Pallets 1,650 mm long slide sideways onto a vehicle between two upright steel walls 1,700 mm apart, and this part, one on each wall, centres them and takes their push. A pallet may enter 20 mm off line, slides past at 0.2 m/s, and presses with 1.8 kN in a hard stop. The wall is 1,336 mm wide; from its middle and from the pallet's underside, it has M5 threads at ±170 and ±500 mm, 20 mm up, and the pallet is 140 mm high. At 240 a year, it works in a dry, dusty hall.

Steel pallets or wooden ones will rub here on every transfer, so the guide is HDPE, which slides well and keeps them off the wall's paint. It is sawn from strip 40 x 12 mm, 1,320 mm long.

The walls leave 25 mm each side of a centred pallet. At 12 mm thick, the guide cuts that to 13 mm, which is close enough to centre it and loose enough not to jam.

A pallet 20 mm off line would hit a blunt end. Over the last 150 mm at each end, the thickness therefore falls to 1 mm, which gives 24 mm of room at entry and a slope of about 4°.

The M5 heads are countersunk 2 mm below the face, so the pallet cannot catch them as the plastic wears. Even the outer ones lie in the full thickness. In a hard stop, the 1,020 mm flat spreads 1.8 kN to 0.04 MPa.

CAD program (FreeCAD, mm):

```python
"""Pallet guide. Its back lies on y = 0; z = 0 is its mid-height, 20 above the pallet's underside."""

import FreeCAD as App
import Part
from FreeCAD import Vector

GUIDE_L = 1320
GUIDE_T = 12
GUIDE_H = 40
GUIDE_SCREWS = (-500, -170, 170, 500)
GUIDE_TAPER, GUIDE_TIP = 150, 1  # it leads in a pallet that comes 24 aside
CLEAR = {3: 3.4, 4: 4.5, 5: 5.5, 6: 6.6, 8: 9, 10: 11, 12: 13.5, 16: 17.5}
STRIP_SINK = 2
Y = Vector(0, 1, 0)


def both(size):
    return -size / 2, size / 2


def prism(outline, span):
    """An outline of (x, y), extruded over that span of z."""
    points = [Vector(x, y, span[0]) for x, y in outline]
    face = Part.Face(Part.makePolygon(points + points[:1]))
    return face.extrude(Vector(0, 0, span[1] - span[0]))


def countersunk(size, depth, points, into, sink=0):
    """For ISO 10642 heads, which lie so far under the face."""
    head, hole = 1.12 * size + sink, CLEAR[size] / 2
    cone_h = head - hole
    tools = []
    for point in points:
        cone = Part.makeCone(head, hole, cone_h, point, into)
        shank = Part.makeCylinder(hole, depth - cone_h, point + into * cone_h, into)
        tools.append(cone.fuse(shank))
    return tools


def mirrored(half):
    return [*half, *[(-u, v) for u, v in reversed(half)]]


part = prism(mirrored([(GUIDE_L / 2, 0), (GUIDE_L / 2, GUIDE_TIP), (GUIDE_L / 2 - GUIDE_TAPER, GUIDE_T)]), both(GUIDE_H))
for screw in countersunk(5, GUIDE_T, [Vector(x, GUIDE_T, 0) for x in GUIDE_SCREWS], -Y, STRIP_SINK):
    part = part.cut(screw)

result = part.removeSplitter()
Part.show(result)
```
